A dredging robot drags its umbilical from a boom behind the hull. The tray is the boom's foot, and shelters the fittings in the stern. Datum: the stern's face (x rearward), its middle (y), and the hull's underside (z).

- It joins the stern at x 0.
- The boom's two side plates stand on it from x 0 to 276, at y ±57 to ±65.
- Two stern fittings, up to 34 mm across, lie at y ±120, z 39, and must stay reachable from above.
- Lamps over the tray come down to z 84.
- A snagged umbilical pulls 2,700 N rearward at z 167. The tray should bear this even without the side plates' help.
- It must not hold water when lifted out.
- 60 a year.

The pull acts high above the tray, so bending at the stern decides its form. A flat plate 310 x 6 mm would see 2,700 x 164 / 1,860 mm³ = 238 MPa, which is S235's yield. With both edges bent up to 78 mm, the same sheet sees about 20 MPa.

The walls end 6 mm under the lamps. They are 298 mm apart inside, which leaves 12 mm beside each stern fitting. They run 215 mm back. Beyond them a flat tongue goes on to x 282, under the whole of the boom's feet, with its corners rounded to 45 mm.

Three 24 mm holes near the stern let water and mud out, one from each of the bays into which the boom's side plates part the tray. With only the two beside the boom, the middle 114 mm of the tray would hold water against the stern when the robot hangs nose down, so the third lies between the plates, at x 40, y 0. The blank is laser-cut from 6 mm S235, and needs two bends and no tooling of its own.

The part in CadQuery (millimetres):

```python
"""Tail tray, drawn in the robot's frame: the brief's datum lies at x = STERN_X, y = 0, z = FLOOR_Z."""

import cadquery as cq

SIDES = (-1, 1)  # left, right
BEND_R = 6
FLOOR_Z = 286
STERN_X = 380
TRAY_HALF, TRAY_T, TRAY_WALL, TRAY_END, TRAY_TIP = 155, 6, 78, 595, 662

flat = TRAY_HALF - TRAY_T - BEND_R - 4
length = TRAY_END - STERN_X

# the bent sheet: floor and two side walls
inside = (
    cq.Workplane("XY", origin=(STERN_X, 0, FLOOR_Z + TRAY_T))
    .box(length, 2 * (TRAY_HALF - TRAY_T), TRAY_WALL - TRAY_T, centered=(False, True, False))
    .edges("|X and <Z")
    .fillet(BEND_R)
)
tray = (
    cq.Workplane("XY", origin=(STERN_X, 0, FLOOR_Z))
    .box(length, 2 * TRAY_HALF, TRAY_WALL, centered=(False, True, False))
    .edges("|X and <Z")
    .fillet(BEND_R + TRAY_T)
    .cut(inside)
)

# the flat tip
tip = (
    cq.Workplane("XY", origin=(TRAY_END, 0, FLOOR_Z))
    .box(TRAY_TIP - TRAY_END, 2 * flat, TRAY_T, centered=(False, True, False))
    .edges("|Z and >X")
    .fillet(45)
)

# drains, beside the boom's side plates and between them
drains = (
    cq.Workplane("XY", origin=(STERN_X + 40, 0, FLOOR_Z))
    .pushPoints([(0, s * 110) for s in (*SIDES, 0)])
    .circle(12)
    .extrude(TRAY_T)
)

result = tray.union(tip).cut(drains)
```
